Two supports hold a sweeper's water tank off the steel deck. The tank stands in a welded sheet-steel tray, 625 mm wide and 195 mm deep, and holds 40 kg of water. Seen from the tray's centre, the outlet leaves the floor 250 mm to the left. Its elbow and a hose of 16 mm outside diameter reach 28 mm below the tray and run off to the left. The supports may stand anywhere that keeps this path free, and both deck and tray can be welded. The chassis is otherwise built from 40 × 40 × 3 mm square tube. Spray and spilt water reach them. We need 300 a year.

All this part has to supply is height. The outlet hose hangs 28 mm below the tray, so a 30 mm section would leave 2 mm over the deck, too little for a hose that sags. The chassis tube, 40 mm square with a 3 mm wall, leaves 12 mm and adds no new stock.

I saw it from S235 to 190 mm, 5 mm less than the tray's depth, so it supports the tray over nearly its whole depth and its ends stay under it. Each one bears about 200 N of water, which is little for this section. Flat faces above and below give straight weld lines to tray and deck. It needs no holes and no machining, and is powder-coated with the frame.

The part in build123d (millimetres):

```python
"""Tank foot, drawn upright: its length runs along z from the origin at its middle. In use it lies flat, front to rear under the tray."""

from build123d import *

TUBE, TUBE_WALL, TUBE_R = 40, 3, 4  # frame tubes
THIN_TUBE = (2, 3)
TANK = (620, 190, 390)


def tube_section(w, h, wall=THIN_TUBE[0], r=THIN_TUBE[1], plane=Plane.XY):
    with BuildSketch(plane) as tube:
        RectangleRounded(w, h, r)
        RectangleRounded(w - 2 * wall, h - 2 * wall, max(r - wall, 0.5), mode=Mode.SUBTRACT)
    return tube.sketch


long = TANK[1]

with BuildPart() as tube:
    extrude(tube_section(TUBE, TUBE, TUBE_WALL, TUBE_R), amount=long / 2, both=True)

result = tube.part
```
